- A rim round the hatch of a small survey boat. It keeps water lying on the deck out of the open hull and guides the hatch cover on.
- Datum: the deck's top face, z = 0, at the middle of the opening.
- Opening: 140 × 160 mm, corner radius 10, with walls 16 mm deep. At the middle of its front edge a rib 12 wide stands 2 mm into the opening, from z = 0 to −6.
- Cover: its bore is 140 × 160 mm from z = 2.6 up, and widens by 2.2 mm all round at z = 0. The front of the bore has a notch 14 wide, 2 deep and 8 high.
- The cover must not close when turned end for end.
- Clear passage: at least 130 × 150 mm, for a battery.
- Splash and rain; 10 a year.

Two fits decide this ring: a glued one in the deck and a sliding one in the cover. It is PETG, printed top down so that the shoulder faces up, and sealed with epoxy.

The lower 6 mm drops into the opening with 0.2 mm of glue gap all round. A slot at the front takes the deck's rib, so the ring goes in only one way. A shoulder 1.4 mm wide rests on the deck and sets the height; the cover's flared mouth clears it.

Above that the rim rises 12 mm, with 0.3 mm of clearance to the cover and a tapered top as lead-in. The wall is 1.7 to 1.8 mm, which leaves 136 × 156 mm clear.

A rib on the front, 12 wide and 6 mm high at its outer edge, enters the cover's notch. A reversed cover lands on the rib and stands about 5 mm proud, so the mistake shows before any screw goes in.

CAD program (build123d, mm):

```python
"""Hatch upstand. A rim that keeps the deck's water out of the open hatch, and guides the hatch cover on. The deck's rib clocks it; z = 0 is the deck's top face, y runs aft, and the middle of the opening lies at y = 400."""

from build123d import *

FIT, SLIDE = 0.2, 0.3  # glue gap and push fit between prints; sliding fit
LEAD_IN = 0.5
HATCH_Y, HATCH_W, HATCH_L, HATCH_R = 400, 140, 160, 10
UPSTAND_H, UPSTAND_T, UPSTAND_LAP, UPSTAND_FOOT = 12, 1.8, 6, (1.4, 0.4)  # above the deck, wall, bonded lap in the opening, shoulder on the deck
HATCH_KEY, UPSTAND_KEY = (12, 2), 6  # a rib at the opening's fore edge, and one so high on the upstand, on which a hatch turned end for end stands proud
HANGING = (Align.CENTER, Align.CENTER, Align.MAX)


def level(z):
    return Plane.XY.offset(z)


def hatch_plan(z, out=0):
    with BuildSketch(level(z)) as outline:
        with Locations((0, HATCH_Y)):
            RectangleRounded(HATCH_W + 2 * out, HATCH_L + 2 * out, HATCH_R + out)
    return outline.sketch


def slab(plane, corners, thickness):
    """An outline in that plane, as thick to either side."""
    with BuildPart() as piece:
        with BuildSketch(plane):
            Polygon(*corners, align=None)
        extrude(amount=thickness / 2, both=True)
    return piece.part


out, high = UPSTAND_FOOT
lap = [(-UPSTAND_LAP, -FIT - LEAD_IN), (2 * LEAD_IN - UPSTAND_LAP, -FIT), (0, -FIT)]
rim = [(0, out), (high, out), (high + out + SLIDE, -SLIDE), (UPSTAND_H - 4 * LEAD_IN, -SLIDE), (UPSTAND_H, -SLIDE - LEAD_IN)]
fore = HATCH_Y - HATCH_L / 2
with BuildPart() as upstand:
    for levels in (lap, rim):
        loft([hatch_plan(z, grow) for z, grow in levels], ruled=True)
    add(slab(Plane.YZ, [(fore + 1, 0), (fore - out, 0), (fore - out, UPSTAND_KEY), (fore + 1, UPSTAND_KEY + out + 1)], HATCH_KEY[0]))
    extrude(hatch_plan(-UPSTAND_LAP, -FIT - UPSTAND_T), UPSTAND_LAP + UPSTAND_H, mode=Mode.SUBTRACT)
    with Locations((0, fore, 0)):
        Box(HATCH_KEY[0] + 4 * LEAD_IN, 2 * HATCH_KEY[1], UPSTAND_LAP, align=HANGING, mode=Mode.SUBTRACT)

result = upstand.part
```
